This wheel sits on a stepper motor's shaft, pushes 1.75 mm filament and turns a second wheel at 1:1 the other way. Measure z from the filament's centreline, upwards, on the shaft's axis.

The shaft is 5 mm across and ends at z = 3. A flat, 2 mm from the axis, runs down from its end to z = -13. The second wheel's axis is 8.5 mm away; it has 17 teeth of module 0.5, 20° pressure angle, between z = -10 and -6.5. A fixed filament guide comes within 4.24 mm of your axis everywhere above z = -2.5.

The motor gives 0.45 N·m and reverses constantly. The filament is pinched with up to 108 N. We want at least 75 N of push and no more than 30 mm of feed a turn. The wheel must come off for service, and its position along the shaft must be adjustable. Abrasive filaments will be used. We build 30,000 a year.

Push and feed both call for a small wheel. A 7.2 mm throat gives 450 / 3.6 = 125 N before losses and 22.6 mm a turn. The groove has a 2 mm radius, more than twice the filament's, with 40 vee serrations 0.24 mm deep. Under them 0.86 mm of wall remains around the 5 mm bore.

Abrasion asks for a hard surface, so the wheel is 16MnCr5, turned, serrated by indexing, hobbed, case hardened, nickel-plated and then ground in the bore.

The body is 7.8 mm across and clears the guide by 0.34 mm. The 17 spur teeth are 9.5 mm over the tips, so they stay below the guide, from z = -11 to -6.5. They reach 1 mm past the mating teeth at the lower end. Each is thinned by 0.04 mm for backlash, and the hob runs out into the body above.

An M3 set screw at z = -4.5 bears on the flat. The wall there is 1.4 mm, under three turns of thread, so it should be set once and locked.

CAD program (FreeCAD, mm):

```python
"""Drive gear."""

from math import acos, cos, pi, radians, sin, tan
import FreeCAD as App
import Part
from FreeCAD import Vector

M3 = 3
PLAY = 0.05
MODULE, TEETH, PRESSURE_ANGLE, HOB_D = 0.5, 17, 20, 32
BACKLASH = 0.04  # off each gear's teeth; filament opens the centres by 0.2, which adds 0.15
CENTRES, TIP_D, ROOT_D = MODULE * TEETH, MODULE * (TEETH + 2), MODULE * (TEETH - 2.5)
GEAR_D, GEAR_BORE, GEAR_EDGE, DRIVE_TOP, DRIVE_SINK, TEETH_TOP = 7.8, 5, 0.2, 3, 0.4, -6.5
GROOVE_R, THROAT_D, SERRATIONS, SERRATION_H = 2, 7.2, 40, 0.24
GEAR_L = 14
SET_SCREW_Z = -4.5

ORIGIN, Y_AXIS, Z_AXIS = Vector(0, 0, 0), Vector(0, 1, 0), Vector(0, 0, 1)


def tooth_gap():
    """The gap between two involute teeth, on +x, with the hob's run-out up the gear's body."""
    def involute(a):
        return tan(a) - a

    def flank(r):
        angle = (pi * MODULE / 2 + BACKLASH) / CENTRES - involute(radians(PRESSURE_ANGLE)) + involute(acos(min(1, base_r / r)))
        return Vector(r * cos(angle), r * sin(angle), TEETH_TOP)

    def spline(points):
        curve = Part.BSplineCurve()
        curve.interpolate(points)
        return curve.toShape()

    base_r, out_r = CENTRES / 2 * cos(radians(PRESSURE_ANGLE)), TIP_D / 2 + 2 * PLAY
    root = flank(ROOT_D / 2)
    root_mirrored = Vector(root.x, -root.y, root.z)
    upper = [flank(base_r + (out_r - base_r) * k / 5) for k in range(6)]
    lower = [Vector(p.x, -p.y, p.z) for p in reversed(upper)]
    profile = Part.Face(Part.Wire([
        Part.makeLine(root, upper[0]),
        spline(upper),
        Part.makeLine(upper[-1], lower[0]),
        spline(lower),
        Part.makeLine(lower[-1], root_mirrored),
        Part.makeLine(root_mirrored, root),
    ]))
    straight = profile.extrude(Vector(0, 0, -GEAR_L))
    hob_x = (ROOT_D + HOB_D) / 2
    run_out = profile.revolve(Vector(hob_x, 0, TEETH_TOP), Y_AXIS, 30)
    return straight.fuse(run_out)


def serration():
    """A vee that follows the groove's arc, about that arc's centre."""
    half = SERRATION_H + PLAY
    tip = Vector(GROOVE_R + SERRATION_H, 0, 0)
    profile = Part.Face(Part.makePolygon([
        tip,
        Vector(GROOVE_R - PLAY, half, 0),
        Vector(GROOVE_R - PLAY, -half, 0),
        tip,
    ]))
    return profile.rotated(ORIGIN, Y_AXIS, 125).revolve(ORIGIN, Y_AXIS, 110)


def blank():
    """The turned gear, with its edges broken and its bore countersunk at the top."""
    bottom = DRIVE_TOP - GEAR_L
    bore_r, body_r, tip_r = GEAR_BORE / 2, GEAR_D / 2, TIP_D / 2
    outline = [
        (bore_r + GEAR_EDGE, bottom),
        (tip_r - GEAR_EDGE, bottom),
        (tip_r, bottom + GEAR_EDGE),
        (tip_r, TEETH_TOP),
        (body_r, TEETH_TOP),
        (body_r, DRIVE_TOP - GEAR_EDGE),
        (body_r - GEAR_EDGE, DRIVE_TOP),
        (bore_r + DRIVE_SINK, DRIVE_TOP),
        (bore_r, DRIVE_TOP - DRIVE_SINK),
        (bore_r, bottom + GEAR_EDGE),
    ]
    points = [Vector(r, 0, z) for r, z in outline]
    return Part.Face(Part.makePolygon(points + points[:1])).revolve(ORIGIN, Z_AXIS, 360)


def gear():
    """Spur teeth below, a serrated filament groove above."""
    gap = tooth_gap()
    vee = serration().translated(Vector(THROAT_D / 2 + GROOVE_R, 0, 0))
    gaps = [gap.rotated(ORIGIN, Z_AXIS, (180 + 360 * i) / TEETH) for i in range(TEETH)]
    vees = [vee.rotated(ORIGIN, Z_AXIS, (180 + 360 * i) / SERRATIONS) for i in range(SERRATIONS)]
    groove = Part.makeTorus(THROAT_D / 2 + GROOVE_R, GROOVE_R)
    return blank().cut(groove).cut(gaps).cut(vees)


set_screw = Part.makeCylinder(M3 / 2, GEAR_D, Vector(0, 0, SET_SCREW_Z), Vector(1, 0, 0))
drive = gear().cut(set_screw).removeSplitter()

result = drive
Part.show(result)
```
